This is the pressure tube of one stage of a tie-rod air cylinder with 140 mm bore.

- Each end is clamped against a 150 mm body whose spigot, 139.92 mm across and 6 mm long, enters the tube.
- On each spigot an O-ring stands out to 141 mm before assembly. Its middle is 3.4 mm from the tube's end.
- The piston is 28 mm high and stops against the two spigot faces. It must travel 53 mm.
- Its lip seals measure 141.2 mm when free and slide on the bore with an acetal guide band.
- A magnet in the piston must work a reed switch outside the tube.
- Pressure reaches 2.2 MPa briefly during cushioning.
- −5 to 60 °C, lightly greased air; 240 a year.

The length follows from what is inside: two 6 mm spigots, a 28 mm piston and 53 mm of travel make 93 mm.

Outside it is 150 mm, flush with the end bodies, which leaves a 5 mm wall. Hoop stress at 2.2 MPa is 2.2 × 140 / (2 × 5) = 31 MPa, far below what 6063-T6 yields at.

Aluminium also lets the magnet's field through, which a plain steel tube would not. The barrel is turned from tube, honed, and hard anodised so that the seals and band run on a hard surface.

Both mouths open to 141.6 mm over 2.2 mm, a 20° taper. That is wider than the free lips and the O-rings, so they slide in without being cut. The taper ends before the middle of the O-ring, which seals on the true bore. The two ends are alike, so the tube fits either way round.

CAD program (CadQuery, mm):

```python
"""Long barrel."""

import cadquery as cq

EDGE = 0.5
BORE = 140
BARREL_D = 150
LONG_BARREL = 93
BARREL_MOUTH, BARREL_LEAD = 141.6, 2.2  # 20 degrees, and wider than the seals' lips


def shaft(d, z0, z1, low=EDGE, high=EDGE):
    """One diameter with a chamfer at each end."""
    return [(d - 2 * low, z0), (d, z0 + low), (d, z1 - high), (d - 2 * high, z1)]


def barrel_inside(length):
    return [(BARREL_MOUTH, 0), (BORE, BARREL_LEAD), (BORE, length - BARREL_LEAD), (BARREL_MOUTH, length)]


length = LONG_BARREL

section = shaft(BARREL_D, 0, length) + barrel_inside(length)[::-1]

result = (
    cq.Workplane("XZ")
    .polyline([(d / 2, z) for d, z in section])
    .close()
    .revolve(360, (0, 0), (0, 1))
)
```
